This plate closes the top of a delivery robot's chassis and carries its cabinet and electronics; drinks may drip on it. Positions are x/y in mm from the robot's centre, nose toward +y. M6 posts hold it from below at ±113.6/−62, ±62/180, ±88.6/80, ±138.6/80, ±183/±104 and ±156.5/−143.5. Uprights with M5 threads stand at ±167/−97 and ±167/−28 and bring 400 N. On top go a scanner (M3, 46 square, 0/152), computer (108 x 76, −66/52), power board (123 square, 74/54), wheel driver (140 x 70, 0/−160), reserve battery (72 apart, −112/140), and M4 pillars at ±85/203, ±165/30, 0/10, 0/100 and ±90/−150. Looms pass near ±77/−66, and a gutter empties at ±100/−150. The tail cover, its inner wall at y −237, hooks under at x ±78. Side covers stand 414 apart. Yearly need: 2,000.

Dozens of holes and a modest volume point to laser cutting and a press brake; a blanking tool this large would not pay. The sheet is 3 mm S235, zinc plated against drips.

The uprights stand outboard of most posts, so both long edges are bent down into flanges 260 mm long that reach 22 mm below the underside. They stiffen the edge that carries the cabinet. The rear uprights also stand within 18 mm of a post.

Two ears, 22 mm wide, run back to y −236.8 and end 0.2 mm short of the tail cover's wall. The cover's ledges slide in under them, so no screws are needed there.

Looms rise through two windows of 50 x 46 mm with 13 mm corners, which take rubber lining. Two slots of 10 x 98 mm under the gutter's ends let spilled drink fall through. The gutter is 94 mm wide inside: with slots of only 60 mm, drink that runs off within 17 mm of either wall would land on the plate, beside the wheel driver. The slots leave 11 mm of plate to the rear edge. The driver and reserve battery screw into M3 threads in the plate; the other holes are clear or take pressed-in standoffs.

The model, in CadQuery:

```python
"""Deck."""

import math
import cadquery as cq

plate_t, plate_r = 3.04, 4  # heavy sheet and its inner bend radius
wall = 3
clear = {3: 3.4, 4: 4.5, 5: 5.5, 6: 6.6, 8: 9}  # clearance holes by thread
base_y = 240
deck_z = 215
deck_top = deck_z + plate_t
window_at, window_size, window_r = (77, -66), (50, 46), 13  # cable ways in the deck
castor_x = 134
castor_y = 166
castor_holes = 45
carrier_x = 113.6
carrier_w = 31.75
pivot_y = 80
rocker_post, rocker_play = (15.875, 25.4), 0.15
rocker_post_x = [carrier_x + s * (carrier_w / 2 + 1 + rocker_play + rocker_post[0] / 2) for s in (-1, 1)]
stop_post_y = -62
nose_post = (62, 180)
spacer_at = (castor_x + castor_holes / 2, castor_y - castor_holes / 2)
tab_span = (87, 121)
sill_post_x = 183
ear_w = 22
ear_y = wall + 0.2 - base_y
deck_ear_x = 78
lidar_y = 152
lidar_holes = 46
gutter_y = -150
gutter_size = (200, 98, 11)
gutter_screw_x = 90
drain_size = (10, gutter_size[1])  # as long as the gutter is wide, to catch what runs off along its walls
reserve_at = (-112, 140)
reserve_feet = [(-36, 0), (36, 0)]
computer_at = (-66, 52)
computer_holes = (108, 76)
driver_at = (0, -160)
driver_holes = (140, 70)
power_at, power_board = (74, 54), (132, 132, 1.6)
clinch_d = 4.2
nose_screws, nose_rests, slot_screws = [(x, 203) for x in (-85, 85)], [(x, 30) for x in (-165, 165)], [(0, 10), (0, 100)]  # places of M4 pillars
upright_x = 167
upright_y = (-97, -28)


def both(points):
    """The right half of an outline, and its mirror image."""
    return [*points, *((-x, y) for x, y in reversed(points))]


def corners(w, h):
    return [(w / 2, -h / 2), (w / 2, h / 2), (-w / 2, h / 2), (-w / 2, -h / 2)]


def about(centre, places):
    return [(centre[0] + x, centre[1] + y) for x, y in places]


def board_holes(size):
    return corners(size[0] - 9, size[1] - 9)


def post_places():
    """The two beside the cable ways, and the two at the nose."""
    return [(s * x, y) for x, y in ((carrier_x, stop_post_y), nose_post) for s in (1, -1)]


def rocker_post_places():
    return [(s * x, pivot_y) for s in (1, -1) for x in rocker_post_x]


def sill_post_places():
    return corners(2 * sill_post_x, sum(tab_span))


def gutter_screws():
    return [(x, gutter_y) for x in (-gutter_screw_x, gutter_screw_x)]


def deck_units():
    """The holes for what stands on the deck, by diameter."""
    return {
        clear[3]: about((0, lidar_y), corners(lidar_holes, lidar_holes)),
        clinch_d: about(power_at, board_holes(power_board)) + about(computer_at, corners(*computer_holes)),
        clear[4]: nose_screws + nose_rests + slot_screws + gutter_screws(),
        3: about(driver_at, corners(*driver_holes)) + about(reserve_at, reserve_feet),
    }


def openings(size, r, places):
    """Cutters for rounded rectangular openings in the deck."""
    return (
        cq.Workplane("XY", origin=(0, 0, deck_z - 1))
        .pushPoints(places)
        .rect(*size)
        .extrude(plate_t + 2)
        .edges("|Z")
        .fillet(r)
    )


def make_deck():
    side, end, inner, outer = 195, 210, deck_ear_x - ear_w / 2, deck_ear_x + ear_w / 2
    plan = [(inner, -end), (inner, ear_y), (outer, ear_y), (outer, -end), (120, -end), (185, -170), (side, -130), (side, 130), (185, 170), (120, end)]
    deck = cq.Workplane("XY", origin=(0, 0, deck_z)).polyline(both(plan)).close().extrude(plate_t)

    # ear tips, ear roots, then the corners of the plate
    deck = deck.edges("|Z").edges("<Y").fillet(5)
    deck = (
        deck.edges("|Z")
        .filter(lambda e: abs(e.Center().x) < 100 and abs(e.Center().y + end) < 0.01)
        .fillet(4)
    )
    for x, r in ((185, 30), (120, 20)):
        deck = deck.edges("|Z").filter(lambda e: abs(abs(e.Center().x) - x) < 0.01).fillet(r)

    # bent-down sides
    bend_z, outer_r, k = deck_z - plate_r, plate_r + plate_t, math.sqrt(0.5)
    flange = (
        cq.Workplane("XZ")
        .moveTo(side, deck_top)
        .threePointArc((side + outer_r * k, bend_z + outer_r * k), (side + outer_r, bend_z))
        .lineTo(side + outer_r, deck_z - 22)
        .lineTo(side + plate_r, deck_z - 22)
        .lineTo(side + plate_r, bend_z)
        .threePointArc((side + plate_r * k, bend_z + plate_r * k), (side, deck_z))
        .close()
        .extrude(130, both=True)
    )
    deck = deck.union(flange).union(flange.mirror("YZ"))

    drilled = {
        clear[6]: post_places() + rocker_post_places() + sill_post_places() + [(s * spacer_at[0], -spacer_at[1]) for s in (-1, 1)],
        clear[5]: [(s * upright_x, y) for s in (-1, 1) for y in upright_y],
        **deck_units(),
    }
    deck = deck.faces(">Z").workplane(origin=(0, 0, 0))
    for d, places in drilled.items():
        deck = deck.pushPoints(places).hole(d)

    deck = deck.cut(openings(window_size, window_r, [(s * window_at[0], window_at[1]) for s in (-1, 1)]))
    return deck.cut(openings(drain_size, 4, [(s * (gutter_size[0] / 2 + 3), gutter_y) for s in (-1, 1)]))


result = make_deck()
```
